Behind a serving robot's rear cover, this housing holds the stop and power buttons, three light bars and a hand pocket. Heights are from the floor, depths from 0.3 behind the cover. The cover has an 88 x 52 opening centred at 270, and openings for bars 94 x 18 x 6 at 162.5, 190 and 217.5, which end flush outside, 3.3 out; a band above has a 116 x 19 slot from 305. Both buttons need 16.3 holes at 268, the stop 14 right and the power 27 left of centre; the stop stands 27 proud, latches after 4 of travel and takes panels up to 3.5. A light board screws on at ±48, heights 176.25 and 203.75, depth 14. The housing stands on a plate at 212 with M4 threads at ±68, depths 12 and 36, and its lower part hangs through a notch in that plate, 114 wide and open to depth 24.7; a circuit board starts at depth 48.7. A palm hits the stop with 250 N; 150 a year.

Pockets and holes open in several directions, which a mould could form only with slides. At 150 a year I print it in PA12.

The button recess is 22 mm deep. At that depth a flat palm would meet the cover before the stop latches, so the stop stands on a seat raised by 4 mm. The seat is hollow behind and leaves a 3 mm panel, within the button's limit.

The palm's 250 N acts 56 mm above the feet: 14 N m. Two 6 mm cheeks, 44 mm deep at the foot, take it at about 4 MPa, and the outer screws hold roughly 200 N each. Nylon creeps, so a lasting push needs a test.

Each bar sits 2.7 mm deep, over a chamber of its own that keeps its light apart. The box round the chambers is cored out to save powder. The hand pocket is 27 mm deep, for the fingers.

CAD program (CadQuery, mm):

```python
"""Rear pod. Behind the rear skirt: light chambers, the buttons' recess and the hand grip. Its face lies on y = 0."""

import cadquery as cq

HALF = 250  # half the base's length and width
SKIRT_T = 3
INNER = HALF - SKIRT_T
BAND_Z = 305
GAP = 0.6  # play of a light bar in its seat, 0.3 a side
GRIP_W, GRIP_H, GRIP_R = 116, 19, 8
RECESS_W, RECESS_H, RECESS_R, RECESS_Z, RECESS_DEPTH = 88, 52, 4, 270, 22
BUTTON_Z, POWER_X, STOP_X, BUTTON_HOLE = 268, -27, 14, 16.3
STOP_SEAT, STOP_SEAT_D, STOP_HOLLOW = 4, 34, 26  # the stop button's raised seat: a flat palm latches it before it meets the skirt
BAR_W, BAR_H, BAR_T, BAR_PITCH, BAR_Z = 94, 18, 6, 27.5, 190
BAR_HEIGHTS = [BAR_Z + k * BAR_PITCH for k in (-1, 0, 1)]
CLEAR = {3: 3.4, 4: 4.5, 5: 5.5, 6: 6.6, 8: 9}
TAPPING_PILOT = 2.3
PLATE_T = 4  # thickness of the plate under the feet
UPPER_Z = 208
UPPER_TOP = UPPER_Z + PLATE_T
LIGHT_BOARD, LIGHT_BOARD_Z = (106, 104), 179
LIGHT_HOLES = [(x, BAR_Z + k * BAR_PITCH / 2 - LIGHT_BOARD_Z) for x in (-48, 48) for k in (-1, 1)]
POD_Y = -INNER + 0.3
POD_WALL, POD_PANEL, POD_BOX, POD_LOW, POD_GRIP_DEPTH = 3, 3, 14, 148, 27
POD_FOOT = (22, 44, 6)
POD_HOLES = [(x, y) for x in (-68, 68) for y in (12, 36)]


def facing(y=0):
    """A workplane parallel to the pod's face, y behind it; a negative extrusion goes into the pod."""
    return cq.Workplane("XZ", origin=(0, y, 0))


half, w = LIGHT_BOARD[0] / 2 + 2, POD_WALL
grip_low = RECESS_Z + RECESS_H / 2 + w
bars = [(0, z) for z in BAR_HEIGHTS]
bosses = [(x, LIGHT_BOARD_Z + y) for x, y in LIGHT_HOLES]

pod = cq.Workplane("XY")
for wide, low, high, deep in ((2 * half, POD_LOW, grip_low, POD_BOX), (RECESS_W + 2 * w, RECESS_Z - RECESS_H / 2 - w, grip_low, RECESS_DEPTH + POD_PANEL),
                              (GRIP_W + 2 * w, grip_low, BAND_Z + GRIP_H + w, POD_GRIP_DEPTH + w)):
    block = cq.Workplane("XY", origin=(0, 0, low)).box(wide, deep, high - low, centered=(True, False, False))
    pod = pod.union(block) if pod.solids().size() else block

# cored out round the light chambers and the board's bosses
core_h, core_depth = RECESS_Z - RECESS_H / 2 - POD_LOW - 2 * w, POD_BOX - BAR_T + 1
core = (
    facing(POD_BOX)
    .center(0, POD_LOW + w + core_h / 2)
    .rect(2 * (half - w), core_h)
    .extrude(core_depth)
    .edges("|Y")
    .fillet(2)
    .cut(facing(POD_BOX).pushPoints(bars).slot2D(BAR_W, BAR_H).extrude(core_depth))
    .cut(facing(POD_BOX).pushPoints(bosses).circle(4.5).extrude(core_depth))
)
pod = pod.cut(core)

# cheeks and feet
for side in (-1, 1):
    cheek = (
        cq.Workplane("YZ", origin=(side * (half + 2), 0, 0))
        .polyline([(0, UPPER_TOP), (POD_FOOT[1], UPPER_TOP), (RECESS_DEPTH, grip_low), (0, grip_low)])
        .close()
        .extrude(w, both=True)
    )
    foot = (
        cq.Workplane("XY", origin=(side * (half + POD_FOOT[0] / 2), 2 + POD_FOOT[1] / 2, UPPER_TOP))
        .box(*POD_FOOT, centered=(True, True, False))
        .edges("|Z")
        .fillet(3)
    )
    pod = pod.union(cheek).union(foot)
pod = pod.cut(cq.Workplane("XY", origin=(0, 0, UPPER_TOP)).pushPoints(POD_HOLES).circle(CLEAR[4] / 2).extrude(POD_FOOT[2]))

recess = facing().center(0, RECESS_Z).rect(RECESS_W, RECESS_H).extrude(-RECESS_DEPTH).edges("|Y").fillet(RECESS_R)
pod = pod.cut(recess)

# the stop button's seat
seat_y = RECESS_DEPTH - STOP_SEAT
pod = pod.union(facing(seat_y).center(STOP_X, BUTTON_Z).circle(STOP_SEAT_D / 2).extrude(-STOP_SEAT))
pod = pod.cut(facing(seat_y + POD_PANEL).center(STOP_X, BUTTON_Z).circle(STOP_HOLLOW / 2).extrude(-STOP_SEAT))

grip = (
    facing()
    .center(0, BAND_Z + GRIP_H / 2)
    .rect(GRIP_W, GRIP_H)
    .extrude(-POD_GRIP_DEPTH)
    .edges("|Y and >Z")
    .fillet(GRIP_R)
)
pod = pod.cut(grip)

# seats of the light bars
pod = pod.cut(facing().pushPoints(bars).slot2D(BAR_W + GAP, BAR_H + GAP).extrude(POD_Y + HALF - BAR_T))
pod = pod.cut(facing().pushPoints(bars).slot2D(BAR_W - 4, BAR_H - 4).extrude(-RECESS_DEPTH - POD_PANEL))
pod = pod.cut(
    facing()
    .pushPoints([(POWER_X, BUTTON_Z), (STOP_X, BUTTON_Z)])
    .circle(BUTTON_HOLE / 2)
    .extrude(-RECESS_DEPTH - POD_PANEL)
)
pod = pod.cut(facing(POD_BOX).pushPoints(bosses).circle(TAPPING_PILOT / 2).extrude(10))

result = pod
```
